- A flying toy holds its height by a pressure sensor on its circuit board. Gusts from four rotors blow across the board and would read as changes of height. This part shields the sensor from them.
- Datum: the sensor's middle, on the board's upper face.
- Sensor: 2.0 mm across the board, 2.5 mm along it, 0.95 mm high. Its vent must stay open to slow changes of pressure.
- Neighbours: connectors begin 6 mm ahead of the datum; a screw head and a peg stand 9.7 mm to either side, 3.6 mm behind it.
- Nothing may creep into the sensor's vent during assembly.
- Load: none but its own weight and the draught.
- One to a car, 100,000 a year.

The shield has to pass pressure but break up wind, which is what open-cell polyurethane foam does. A moulded cap would need a vent of its own. The foam is die cut from plain strip. Self-adhesive strip would be quicker to place, but its film would lie over the vent and close it.

The piece bridges the sensor. It is 9 mm long for a sensor 2 mm wide, which leaves 3.5 mm at each end for a drop of glue, well away from the vent. Its width of 3.6 mm covers the sensor's 2.5 mm with about 0.5 mm over on each side, and stays clear of the connectors. At 3 mm thick, some 2 mm of foam remains above the sensor. The corners are rounded to 0.8 mm.

CAD program (build123d, mm):

```python
"""Sensor foam."""

from build123d import *

PAD_ROUND = 0.8
BARO_FOAM_L, BARO_FOAM_W, BARO_FOAM_T = 9, 3.6, 3  # a plain strip that bridges the sensor

with BuildPart() as pad:
    with BuildSketch():
        RectangleRounded(BARO_FOAM_L, BARO_FOAM_W, PAD_ROUND)
    extrude(amount=BARO_FOAM_T)

result = pad.part
```
